A pump box feeds a glove through a soft hose, 6.5 mm outside and 4 mm bore. We need the plug on the hose's end. It goes into a port on the box, 8.5 mm deep, with a 6.7 mm throat near its mouth; between 2.5 and 6.8 mm deep the bore opens to 7 mm. The seals are two greased O-rings, 4.5 mm inside with a 1.5 mm cord. The plug must stay in against air at up to 110 kPa, hold a vacuum of 60 kPa, and let go in a straight pull below 40 N if the hose is snagged. Patients and relatives push it in by hand, often with weak fingers. One goes with each of 30,000 boxes a year.

Air pushes the plug out with only 38.5 mm² x 0.11 MPa = 4.2 N, so the O-rings can hold it in and no latch is needed. Their grooves are 4.6 mm at the root, which squeezes the cord by 20% in the 7 mm bore. The outer groove is centred 3.1 mm deep, so that ring sits just behind the throat and must be squeezed to 30% to leave. I estimate 12 to 28 N for that, to be tested. The second ring sits at 6 mm.

The lands between are 6.5 mm, guided by the throat. Outside the port, five ribs 11 mm across at 2.5 mm pitch give weak fingers a grip 12.5 mm long. A 7 mm barb with a 4.7 mm crest takes the hose.

Acetal slides well and keeps its grooves true. The plug is injection moulded lying down, with a core pin from each end meeting at a 2 mm bore.

The part in CadQuery (millimetres):

```python
"""Hose plug. The ribbed plug on the hose. Two greased O-rings, squeezed by a fifth, seal it in the port, and the outer one catches behind the throat: it goes in and out with 12 to 28 N, against 4 N of air."""

from math import radians, tan
import cadquery as cq

RIB_DRAFT = 0.6
PLAY = 0.1  # a side, between mouldings
BARB_STEM, BARB_CREST, BARB_TIP, BARB_BORE, BARB_L = 4.2, 4.7, 3.9, 2.2, 7  # for 4 mm tube
RING_ROOT = 4.6
RING_GROOVE = 2
PORT_DEPTH = 8.5
PORT_THROAT = 6.7
GRIP_D, GRIP_CORE, GRIP_RIBS, GRIP_PITCH = 11, 8.4, 5, 2.5
GRIP_L = GRIP_RIBS * GRIP_PITCH


def turned(profile):
    """Corners (x, r) turned about X."""
    return cq.Workplane("XY").polyline(profile).close().revolve(360, (0, 0, 0), (1, 0, 0))


def barb(root, length=BARB_L):
    """Outside corners (x, r) of a hose barb that starts at root; a negative length points back."""
    tip, back = root + length, -1 if length > 0 else 1
    return [(root, BARB_STEM / 2), (tip + 4.2 * back, BARB_STEM / 2), (tip + 4.2 * back, BARB_CREST / 2), (tip + 2 * back, BARB_CREST / 2), (tip, BARB_TIP / 2)]


def pin(start, end, d):
    """A core pin along X, d across at its tip."""
    return turned([(start, 0), (start, d / 2 + abs(end - start) * tan(radians(RIB_DRAFT))), (end, d / 2), (end, 0)])


RING_X = (3.1, 6)

land, root, end = PORT_THROAT / 2 - PLAY, RING_ROOT / 2, PORT_DEPTH - 0.4
grooves = [(x + RING_GROOVE / 2 * side, r) for x in RING_X[::-1] for side, r in ((1, land), (1, root), (-1, root), (-1, land))]
ribs = [(-GRIP_PITCH * k - dx, d / 2) for k in range(GRIP_RIBS) for dx, d in ((0, GRIP_CORE), (1.1, GRIP_CORE), (1.35, GRIP_D), (2.25, GRIP_D))]
hose_plug = (
    turned([(end, 0), (end, land - 0.3), (end - 0.3, land), *grooves, (0, land), *ribs, (-GRIP_L, GRIP_CORE / 2), *barb(-GRIP_L, -BARB_L), (-GRIP_L - BARB_L, 0)])
    .cut(pin(end, -GRIP_L / 2, BARB_BORE - 0.2))
    .cut(pin(-GRIP_L - BARB_L, -GRIP_L / 2, BARB_BORE - 0.2))
)

result = hose_plug
```
